We need the bar by which one hand lifts a 15 kg robotic mower at its tail. It fits between two plastic fins whose inner faces are 140 mm apart. An M6 x 16 screw comes through each fin, which is 3.6 mm thick, on the bar's axis; one of them also clamps a 0.8 mm ring terminal. The chassis wall is 61 mm from that axis, and a gloved hand wants at least 45 mm of clear space in front of the bar. The pull is 150 N upward at mid-length. The bar is also the electrode of a capacitive touch sensor, connected through the terminal and its screw, so it must conduct from end to end. It lives outdoors, in rain and sun. We build 2,000 mowers a year.

The bar has to conduct, resist weather and feel right in the hand, so I turn it from 6061 aluminium. At 22 mm across it fills a hand and leaves 50 mm to the wall. Strength doesn't set the size: 150 N in the middle of 140 mm gives 5,250 N mm, and 5,250 / 1,045 = 5 MPa.

Each end has an M6 thread 14 mm deep. The screws reach about 12 mm into it, so they don't bottom. A short cone takes the ends down to 12 mm. It is 5 mm deep but only 2 mm long, so alone it would leave a corner of 112° at the full 22 mm, where a hand can touch it. That corner has a 0.5 mm radius, turned along with the cone.

The bar is anodised black against corrosion. That layer insulates, so the threads are masked, and the sensor's current passes from terminal to screw to bare thread.

CAD program (FreeCAD, mm):

```python
"""Grip. z runs along the bar from its mid-length, toward the mower's left; mounted, the bar lies level."""

import FreeCAD as App
import Part
from FreeCAD import Vector

SIDES = (-1, 1)  # right, left
GRIP_D = 22
GRIP_HALF = 70
GRIP_END = 12
GRIP_CONE = 2
GRIP_ROUND = 0.5
END_THREAD = 14


def bore(d, mouth, end):
    """A round hole: d across, from z = mouth to z = end."""
    return Part.makeCylinder(d / 2, abs(end - mouth), Vector(0, 0, min(mouth, end)))


r, end = GRIP_D / 2, GRIP_END / 2
grip = Part.makeCylinder(r, 2 * (GRIP_HALF - GRIP_CONE), Vector(0, 0, GRIP_CONE - GRIP_HALF))
grip = grip.multiFuse([
    Part.makeCone(end, r, GRIP_CONE, Vector(0, 0, -GRIP_HALF)),
    Part.makeCone(r, end, GRIP_CONE, Vector(0, 0, GRIP_HALF - GRIP_CONE)),
]).removeSplitter()
rims = [e for e in grip.Edges if isinstance(e.Curve, Part.Circle) and abs(e.Curve.Radius - r) < 1e-4]
grip = grip.makeFillet(GRIP_ROUND, rims)  # where a hand can touch the cones
for s in SIDES:
    grip = grip.cut(bore(6, s * GRIP_HALF, s * (GRIP_HALF - END_THREAD)))  # M6
    grip = grip.cut(bore(5, s * GRIP_HALF, s * (GRIP_HALF - END_THREAD - 3)))

result = grip
Part.show(result)
```
